Design the visible shell over the ballast of a floor lamp; 20,000 are needed a year. With the ballast's floor-side face as datum, the ballast is 23.2 mm high and 240 mm across at its top, where the edge is rounded by 4 mm. The pole's 24 mm rim stands on the shell's centre and clamps it down onto the ballast, drawn by a 16 mm threaded tube that passes through. At the rear, 9 mm above the datum, a snap-in cord bushing needs a round 10 mm opening with flats 9 mm apart, top and bottom; its groove is 0.95 mm wide. The shell may be at most 280 mm across, must stay off the floor, which lies 2 mm below the datum, and is seen and touched in a dry living room.

A shallow round shell at this volume is a drawn part, so I use 0.8 mm deep-drawing steel, DC01, which also suits the bushing's groove. It is 24 mm high overall, so its ceiling rests on the ballast while its lower edge ends level with the ballast's floor side, 2 mm off the floor.

The outside is 246 mm across at the bottom, with walls leaning in by 2 degrees. That leaves 1.4 mm a side round the ballast's top. The corner is 3.2 mm outside and 2.4 mm inside, three thicknesses, so the sheet doesn't tear in the draw.

The 17 mm centre hole clears the threaded tube and stays hidden under the pole's rim. It is blanked first; the bushing's opening is pierced after drawing, which would distort it. The shell is then brushed and nickel plated.

The model, in OpenSCAD:

```openscad
// Base cover.

$fn = 96;

BASE_D = 246;
BASE_H = 24;
COVER_T = 0.8;
COVER_R = 3.2;
COVER_DRAFT = 2;
BASE_HOLE = 17;
// cut-out of a 10 x 9 strain relief bushing, at the rear
BUSH_HOLE = 10;
BUSH_FLATS = 9;
BUSH_UP = 9;

eps = 0.01;

module bush_cutout() {
    translate([0, 0, BUSH_UP])
        rotate([-90, 0, 0])
            linear_extrude(BASE_D)
                intersection() {
                    circle(d = BUSH_HOLE);
                    square([2 * BUSH_HOLE, BUSH_FLATS], center = true);
                }
}

// The cover's outside (inset 0) or inside (inset COVER_T), as a solid.
// Its wall runs on below the base plane by the length given.
module cover_form(inset, below = 0) {
    r = BASE_D / 2 - inset;
    h = BASE_H - inset;
    fillet = COVER_R - inset;
    slope = tan(COVER_DRAFT);

    // centre of the fillet between the drafted wall and the top
    cz = h - fillet;
    cx = r - cz * slope - fillet / cos(COVER_DRAFT);
    steps = $fn / 4;
    arc = [
        for (i = [0 : steps])
            let (a = COVER_DRAFT + (90 - COVER_DRAFT) * i / steps)
                [cx + fillet * cos(a), cz + fillet * sin(a)]
    ];

    rotate_extrude($fn = 360)
        polygon(concat(
            [[0, -below], [r + below * slope, -below]],
            arc,
            [[0, h]]
        ));
}

difference() {
    cover_form(0);
    cover_form(COVER_T, below = eps);
    translate([0, 0, -eps])
        cylinder(d = BASE_HOLE, h = BASE_H + 2 * eps);
    bush_cutout();
}
```
